- Floor, front wall and rear wall of a grinder's coolant tank, which holds 150 litres of water-based coolant.
- Datum: the tank's underside, standing on a flat floor pan.
- Two flat plates, 3 mm thick, close the left and right sides.
- On the rim lie a 6 mm deck, 502 mm wide and 238 mm from front to back, which carries an 18 kg pump, and a loose lid over the remaining 495 mm.
- The pump hangs 400 mm below the deck's top and needs free depth under it.
- A return pipe ends about 540 mm above the pan. The lid, with a 12 mm funnel on it, must slide out beneath.
- Drain: a socket 30 mm across for a G1/2 plug, outside at the middle of the front wall, 23 mm above the underside.
- Gritty sludge settles in the tank and is cleared weekly.
- 60 a year.

I bend floor and two walls from one blank of 3 mm mild steel. The floor then has no seam at front and back, where sludge lies and a leak would start.

- **Plan:** 502 x 733 mm, to suit deck and lid.
- **Height:** 524 mm. With a 2 mm lid and the 12 mm funnel it stays just under the return pipe. The 150 litres stand 150 000 000/(727 x 496) = 416 mm deep, about 105 mm below the rim, and the pump ends 130 mm above the underside.
- **Sheet:** at the floor the coolant presses with 0.0041 N/mm². Across a 496 mm wall that bends the sheet to 0.0041 x 496²/12/1.5 = 56 N/mm², so it needs no ribs.
- **Bends:** 4 mm inside radius, which leaves no sharp corner to scrape out.
- **Drain hole:** 20 mm, cut with the blank, behind the socket.

The shell is painted after welding.

The part in build123d (millimetres):

```python
"""Tank shell."""

from build123d import *

RIGHT = (1, 0, 0)
FRONT = (0, 1, 0)
UP = (0, 0, 1)
CUT = Mode.SUBTRACT
FLOOR = 3
SUMP_X = (-527, 70)
SUMP_Y = (-1196, -335)
TANK_X = (-1068, -566)
TANK_Y = (-703, 30)
TANK_TOP = 533
TANK_T = 3
TANK_DECK_T = 6
TANK_RIM = TANK_TOP - TANK_DECK_T
LUBE_X = (293, 742)
LUBE_Y = (-1315, -1102)


def aim(point, way=UP, side=None):
    """A place whose z points along way and whose x points to side."""
    return Plane(point, x_dir=side or (FRONT if abs(way[0]) == 1 else RIGHT), z_dir=way).location


def inset(span, by):
    return span[0] + by, span[1] - by


def mid(span):
    return (span[0] + span[1]) / 2


def spot(place, z=0):
    return tuple((place * Pos(0, 0, z)).position)


ORIGIN = Location()
SUMP, TANK, LUBE = (Pos(x[0], y[0], FLOOR) for x, y in ((SUMP_X, SUMP_Y), (TANK_X, TANK_Y), (LUBE_X, LUBE_Y)))
TANK_SOCKET = aim((mid(TANK_X), TANK_Y[1], 26), FRONT)


def about(datum, sizes_from=ORIGIN):
    """Features inside are sized from the machine's zero, or from sizes_from; the piece's origin is its datum."""
    return Locations(datum.inverse() * sizes_from)


def chamfered(points):
    """Each corner (u, v, -chamfer) becomes two."""
    for before, p, after in zip([points[-1], *points], points, [*points[1:], points[0]]):
        if len(p) == 3 and p[2] < 0:
            yield from (tuple(Vector(p[:2]) - (Vector(q[:2]) - Vector(p[:2])).normalized() * p[2])[:2] for q in (before, after))
        else:
            yield p


def outline(points):
    """A sketch through corners (u, v), (u, v, radius) or (u, v, -chamfer)."""
    with BuildSketch(mode=Mode.PRIVATE) as sketch:
        Polygon(*[p[:2] for p in chamfered(points)], align=None)
        for u, v, r in (p for p in points if len(p) == 3 and p[2] > 0):
            fillet(sketch.vertices().sort_by_distance((u, v, 0))[0], r)
    return sketch.sketch


def prism(axis, points, span, mode=Mode.ADD, edges=(0, 0)):
    """An outline extruded along X (y, z), Y (x, z) or Z (x, y); edges rounds its two ends, or chamfers them if negative."""
    plane, way = {"X": (Plane.YZ, Axis.X), "Y": (Plane.XZ, Axis.Y), "Z": (Plane.XY, Axis.Z)}[axis]
    face = outline(points).face().moved(Pos(way.direction * min(span)) * plane.location)
    solid = extrude(face, abs(span[1] - span[0]), dir=way.direction, mode=Mode.PRIVATE).solid()
    for end, r in zip((0, -1), edges):
        if r:
            rim = solid.faces().sort_by(way)[end].edges()
            solid = solid.fillet(r, rim) if r > 0 else solid.chamfer(-r, None, rim)
    add(solid, mode=mode)


def rounds(d, axis, centres, span, mode=Mode.ADD):
    """Bosses or bores along an axis."""
    k, way = "XYZ".index(axis), {"X": RIGHT, "Y": FRONT, "Z": UP}[axis]
    add([Solid.make_cylinder(d / 2, abs(span[1] - span[0]), Plane(aim((*c[:k], min(span), *c[k:]), way))) for c in centres], mode=mode)


def beside(points, by):
    """The line that runs so far to the right of an open line, its bends concentric."""
    ways = [(Vector(b[:2]) - Vector(a[:2])).normalized() for a, b in zip(points, points[1:])]
    line = []
    for p, a, b in zip(points, [ways[0], *ways], [*ways, ways[-1]]):
        shift = Vector(a.Y + b.Y, -a.X - b.X) * (by / (1 + a.dot(b)))
        line.append((p[0] + shift.X, p[1] + shift.Y, p[2] + (by if a.cross(b).Z > 0 else -by) if len(p) == 3 else 0))
    return line


def folded(axis, points, t, span, mode=Mode.ADD):
    """Bent sheet: points give one face with its radii, and the metal lies to their right."""
    prism(axis, [*points, *beside(points, t)[::-1]], span, mode)


(y0, y1), z = inset(TANK_Y, TANK_T), FLOOR + TANK_T
with BuildPart() as piece, about(TANK):
    folded("X", [(y0, TANK_RIM), (y0, z, 4), (y1, z, 4), (y1, TANK_RIM)], TANK_T, TANK_X)
    rounds(20, "Y", [spot(TANK_SOCKET)[::2]], (y1, TANK_Y[1]), CUT)

result = piece.part
```
